- Closes the underside of a door drive's gear housing, carries the lower output bearing, and bolts the whole drive to the door's bracket.
- Datum: output axis, z upward; the bracket's face is at z = 2.5.
- Bracket: 40 mm pilot hole, reached into by 2.5 mm; four M6 screws on a 54 circle at 45°.
- Housing: face at z = 21, bore 72 mm and 8.5 deep, M5 threads on an 82 circle at -35°, -145°, 22° and 158°. It leaves room 97 mm across below its face.
- Bearing 40 x 12, from z = 10.5 to 22.5. Under its outer ring lie shims 28 x 40, 0.1 to 1.5 thick, 0.8 at mid range, with 0.05 of float.
- Loads: 0.85 kN radial at the bearing, 0.4 kN down, and 54 N m tipping at the bracket.
- Oil inside, splashes outside. 1,500 a year.

Every interface here is round and on one axis, so I turn the cover from 6061-T6 bar. Pilot, bearing seat and housing spigot then share their centre, and no casting tool is needed.

The 95 mm flange is 6.5 mm thick. Its M5 heads sink 3 mm into it from below and leave 3.5 mm under the head. The spigot is 71.96 mm, with a groove for a 2 mm O-ring that keeps the oil in.

The seat's floor is at z = 9.65, which leaves room for the middle shim pack and the float. A 30 mm relief beneath it leaves the shims borne on their outer part, under the bearing's outer ring. The floor below is 4 mm thick and has no hole, so the oil needs no seal there.

The M6 threads are 10 mm long and blind. Tipping puts about 0.5 kN on each of the two far screws, which is little for M6 in that depth of aluminium.

CAD program (CadQuery, mm):

```python
"""Flange cover."""

from math import cos, hypot, radians, sin, tan
import cadquery as cq

AXIS_Z = 46  # the mounting face stands 1 clear of the motor's underside
EDGE = 0.5
LEAD_IN = 0.8
PITCH = {3: 0.5, 4: 0.7, 5: 0.8, 6: 1, 10: 1, 16: 1.5}
CLEAR = {3: 3.4, 4: 4.5, 5: 5.5}
PILOT_PLAY = 0.04
B6203 = (17, 40, 12)
END_SHIM = (28, 40, 0.8)
END_FLOAT = 0.05
COVER_O_RING = (68, 2)
HOUSING_LOW = -25
BOLT_CIRCLE = 82
BOLT_ANGLES = (-35, -145, 22, 158)
BOLTS = [(BOLT_CIRCLE / 2 * cos(radians(a)), BOLT_CIRCLE / 2 * sin(radians(a))) for a in BOLT_ANGLES]
REGISTER_D = 72
REGISTER_L = 7.5
FLANGE_D, FLANGE_T, FLANGE_TOP = 95, 6.5, AXIS_Z + HOUSING_LOW
MOUNT_D, MOUNT_PILOT, MOUNT_Z, MOUNT_CIRCLE, MOUNT_TAP = 66, 40, 2.5, 54, (6, 10, 12.5)
COVER_H, COVER_FLOOR, COVER_RELIEF, COVER_RECESS, BOLT_SINK = FLANGE_TOP + REGISTER_L, 4, 30, 62, (9.5, 3)
FLANGE_Z, LOW_BEARING_Z = FLANGE_TOP - FLANGE_T, FLANGE_TOP - 10.5
COVER_SEAT_Z, COVER_RECESS_Z = LOW_BEARING_Z - END_FLOAT - END_SHIM[2], LOW_BEARING_Z + B6203[2]
COVER_OUT = [(MOUNT_PILOT - PILOT_PLAY, 0, EDGE), (MOUNT_PILOT - PILOT_PLAY, MOUNT_Z), (MOUNT_D, MOUNT_Z, EDGE), (MOUNT_D, FLANGE_Z), (FLANGE_D, FLANGE_Z, EDGE),
             (FLANGE_D, FLANGE_TOP, EDGE), (REGISTER_D - PILOT_PLAY, FLANGE_TOP), (REGISTER_D - PILOT_PLAY, COVER_H, LEAD_IN)]
COVER_IN = [(0, COVER_FLOOR), (COVER_RELIEF, COVER_FLOOR), (COVER_RELIEF, COVER_SEAT_Z), (B6203[1], COVER_SEAT_Z), (B6203[1], COVER_RECESS_Z, LEAD_IN),
            (COVER_RECESS, COVER_RECESS_Z), (COVER_RECESS, COVER_H, EDGE)]
COVER_GROOVE = (REGISTER_D - 1.6 * COVER_O_RING[1], FLANGE_TOP + 2.3, 2.7)


def corners(contour, bore=False):
    """A turned contour as (radius, z) points, with its chamfers worked out. Its two ends run into the end faces."""
    pts = [(p[0] / 2, p[1]) for p in contour]
    way = 1 if bore else -1
    pts = [(pts[0][0] + way, pts[0][1]), *pts, (pts[-1][0] + way, pts[-1][1])]
    out = []
    for before, here, after, corner in zip(pts, pts[1:], pts[2:], contour):
        if len(corner) == 2:
            out.append(here)
            continue
        for other in (before, after):
            share = corner[2] / hypot(other[0] - here[0], other[1] - here[1])
            out.append((here[0] + (other[0] - here[0]) * share, here[1] + (other[1] - here[1]) * share))
    return out


def turned(points):
    """A section of (radius, z) points, revolved about the z axis."""
    return cq.Workplane("XZ").polyline(points).close().revolve(360, (0, 0, 0), (0, 1, 0))


def tapped(thread, depth, deep):
    """A tapped hole from z = 0 down, with the drill's point."""
    core = (thread - PITCH[thread]) / 2
    return turned([(0, 0), (thread / 2, 0), (thread / 2, -depth), (core, -depth), (core, -deep), (0, -deep - core * tan(radians(20)))])


cover = turned([(0, 0), *corners(COVER_OUT), *corners(COVER_IN, bore=True)[::-1]])

# O-ring groove
groove_d, groove_z, groove_w = COVER_GROOVE
cover = cover.cut(cq.Workplane("XY", origin=(0, 0, groove_z)).circle(groove_d / 2 + 3).circle(groove_d / 2).extrude(groove_w))

# bolt holes, counterbored from the flange's underside
bolt_holes = cq.Workplane("XY", origin=(0, 0, FLANGE_Z)).pushPoints(BOLTS)
cover = cover.cut(bolt_holes.circle(CLEAR[5] / 2).extrude(FLANGE_T))
cover = cover.cut(bolt_holes.circle(BOLT_SINK[0] / 2).extrude(BOLT_SINK[1]))

# tapped holes in the mounting face
tap = tapped(*MOUNT_TAP).rotate((0, 0, 0), (1, 0, 0), 180).val()
taps = (
    cq.Workplane("XY", origin=(0, 0, MOUNT_Z))
    .polarArray(MOUNT_CIRCLE / 2, 45, 360, 4)
    .eachpoint(lambda loc: tap.moved(loc))
)
cover = cover.cut(taps)

result = cover
```
